Six high-voltage cables rise through the floor of an outdoor switch cabinet. This part closes the floor opening round them against damp and vermin from the cable vault below.

Datum: the middle of the opening, x along its length.

- Floor: 1.5 mm sheet with an opening of 916 × 126 mm. Four 3.7 mm pilot holes for 4.8 mm tapping screws lie at x ±281.4, y ±74.
- Cables: single-core, up to 200 A, 26 mm across, at y = 0 and x = ±82, ±246 and ±410.
- Each cable has a rubber grommet made for a 40 mm hole in 2 mm sheet.
- The cables are threaded through before their ends are fitted, and the part is then fixed from above.
- Cleats higher up carry the cables, so the part bears no cable load.
- Needed: 300 a year.

The grommets settle the thickness: 2 mm. At that gauge a flat sheet can simply be laser-cut, and galvanised DX51D suits the damp air from the vault without painting.

I make it 960 × 170 mm, which laps the floor by 22 mm all round. The screw line at y ±74 then falls in the middle of the lap, 11 mm from the opening and 11 mm from the plate's edge. The four holes are 5.5 mm for the 4.8 mm screws, so the plate can shift a little to suit the cables.

The six 40 mm holes are closed rings. A split plate would be easier to add later, but it would leave a joint through every seal, and here the cable ends are still bare when the plate goes on. The outer holes keep 50 mm of sheet to the plate's ends. Steel rings round single cores warm up; at 200 A this is to be tested.

CAD program (CadQuery, mm):

```python
"""HV gland plate."""

import cadquery as cq

CLEAR = {4: 4.5, 5: 5.5, 6: 6.6, 8: 9, 10: 11, 12: 13.5, 16: 17.5}
HV_PITCH = 164
PLATE_R = 10
HV_GROMMET = 40
HV_GLAND_PLATE = (960, 170)
GLAND_PLATE_T = 2
GLAND_PLATE_LAP = 22

length, width = (side - GLAND_PLATE_LAP for side in HV_GLAND_PLATE)

result = (
    cq.Workplane("XY")
    .box(*HV_GLAND_PLATE, GLAND_PLATE_T, centered=(True, True, False))
    .edges("|Z")
    .fillet(PLATE_R)
    .faces(">Z")
    .workplane(origin=(0, 0, GLAND_PLATE_T))
    .rarray(HV_PITCH, 1, 6, 1)
    .hole(HV_GROMMET)
    .rarray(0.6 * length, width, 2, 2)
    .hole(CLEAR[5])
)
```
